This link spans 131 mm from a robot's first wrist housing to its elbow. Both neighbours have a 46 mm bore 4 mm deep, a 4 mm dowel 5 mm proud at 29 mm radius, along the joint axis and on the same side at both ends, and an O-ring of 72 mm bore. The wrist housing, 80 mm across, sends in four M5 screws, 25 mm either way along the joint axis and 14 mm across, leaning 25° toward the middle and reaching 10 mm past its face. The elbow has four M5 threads, 9.5 mm deep on a 60 mm circle, 55° either side of the joint-axis direction, and can't be reached from behind. It is fitted first. No screw may show outside. Two thin cables run through. Bending reaches 107 Nm, and 160 Nm in an emergency stop, among dust and splashes. Plan for 1,500 a year.

The two ends call for different joints. The elbow can't be reached from behind, so its screws must go in through the tube itself, before the wrist housing closes it.

I cast the tube in A356 with both collars, treat it to T6, then turn, drill and paint it. The wrist collar is 13 mm thick for the slanted threads. Four 9.5 mm holes pass through it in line with the elbow's threads, wide enough for an M5 head of 8.5 mm and its driver. The elbow collar is only 9 mm thick, since it holds clearance holes and 1 mm spot faces; a 16 mm screw then reaches 8 mm into the elbow.

Between them the tube is 80 mm outside with a 2.5 mm wall. Its section modulus is 11,440 mm³, so 160 Nm gives 14 MPa. Spigots 3 mm long centre both ends.

The model, in CadQuery:

```python
"""Forearm tube."""

from math import cos, radians, sin, tan
import cadquery as cq

FOREARM = 240
LEAD = 0.5  # lead-in chamfer
EDGE = 0.3  # broken edge
SLIP = 0.03  # clearance of a pilot, off its diameter
PITCH = {5: 0.8}
CLEAR = {5: 5.5}
DOWEL_D = 4
DOWEL_DEPTH = 5
DOWEL_SLIP = 4.02
R = 40
PORT_X = 49
ARM_WALL = 2.5
ELBOW_COLLAR = 9
PILOT_D = 46
RING_R = 29
ARM_SCREWS = (25, 14)  # from the middle of the side face, along the joint and across it
PILOT_T = 3
ARM_SCREW = (5, 16)
ARM_SLANT = 25
ARM_SEAT = 6
ARM_THREAD = 11.2
ARM_SPOT = 6
ARM_SPOT_DEPTH = round(ARM_SPOT / 2 * tan(radians(ARM_SLANT)) + 0.2, 1)
SPOT_DEPTH = 1
ELBOW_X = 60
FORE_TUBE = FOREARM - ELBOW_X - PORT_X
COLLAR_T, SPIGOT_WALL = 13, 4
ELBOW_SCREW = (5, 16)
ELBOW_SCREW_R = 30
ELBOW_ANGLES = (55, 125, 235, 305)
ELBOW_ACCESS = 9.5


def drilled_depth(d, thread_depth):
    return thread_depth + 1.6 * PITCH[d]


def arm_screw_hole(end, side):
    """Spot face and thread for a slanted screw, from the side face into the tube."""
    x, y = ARM_SCREWS
    slant = radians(ARM_SLANT)
    face = cq.Plane(origin=(end * x, side * y, 0), xDir=(0, 1, 0), normal=(-end * sin(slant), 0, cos(slant)))
    d = ARM_SCREW[0]
    spot = cq.Workplane(face).workplane(offset=-ARM_SEAT).circle(ARM_SPOT / 2).extrude(ARM_SEAT + ARM_SPOT_DEPTH)
    thread = cq.Workplane(face).circle(d / 2).extrude(ARM_THREAD)
    drill = cq.Workplane(face).circle((d - PITCH[d]) / 2).extrude(drilled_depth(d, ARM_THREAD))
    return spot.union(thread).union(drill)


def dowel_hole(d, depth):
    """Blind reamed hole with a lead-in."""
    drill_r = (DOWEL_D - 0.2) / 2
    return (
        cq.Workplane("XZ")
        .polyline([
            (0, 0), (d / 2 + EDGE, 0), (d / 2, EDGE), (d / 2, depth),
            (drill_r, depth), (drill_r, depth + 0.6), (0, depth + 0.6),
        ])
        .close()
        .revolve(360, (0, 0, 0), (0, 1, 0))
    )


# The cored bore, with a collar at each end
room = (
    cq.Workplane("XY", origin=(0, 0, COLLAR_T))
    .circle(R - ARM_WALL)
    .extrude(FORE_TUBE - ELBOW_COLLAR - COLLAR_T)
    .faces("<Z or >Z").edges().chamfer(1.5)
)
spigots = (
    cq.Workplane("XY", origin=(0, 0, -PILOT_T))
    .circle((PILOT_D - SLIP) / 2)
    .extrude(FORE_TUBE + 2 * PILOT_T)
    .faces("<Z or >Z").edges().chamfer(LEAD)
)
neck = (
    cq.Workplane("XY", origin=(0, 0, -PILOT_T))
    .circle(PILOT_D / 2 - SPIGOT_WALL)
    .extrude(FORE_TUBE + 2 * PILOT_T)
)
tube = (
    cq.Workplane("XY")
    .circle(R)
    .extrude(FORE_TUBE)
    .faces("<Z or >Z").edges().chamfer(EDGE)
    .union(spigots)
    .cut(neck)
    .cut(room)
)

for end in (1, -1):
    for side in (1, -1):
        tube = tube.cut(arm_screw_hole(end, side))

# the elbow's screws, and holes through the wrist collar for them and their driver
elbow_places = [
    (ELBOW_SCREW_R * cos(radians(a)), ELBOW_SCREW_R * sin(radians(a))) for a in ELBOW_ANGLES
]
elbow_screws = (
    cq.Workplane("XY", origin=(0, 0, FORE_TUBE))
    .pushPoints(elbow_places)
    .circle(CLEAR[ELBOW_SCREW[0]] / 2)
    .extrude(-ELBOW_COLLAR)
)
elbow_access = (
    cq.Workplane("XY", origin=(0, 0, FORE_TUBE - ELBOW_COLLAR + SPOT_DEPTH))
    .pushPoints(elbow_places)
    .circle(ELBOW_ACCESS / 2)
    .extrude(-FORE_TUBE)
)
tube = tube.cut(elbow_screws).cut(elbow_access)

# a dowel hole in each end
dowel = dowel_hole(DOWEL_SLIP, DOWEL_DEPTH + LEAD).translate((-RING_R, 0, 0))
tube = tube.cut(dowel).cut(dowel.mirror("XY", (0, 0, FORE_TUBE / 2)))

result = tube
```
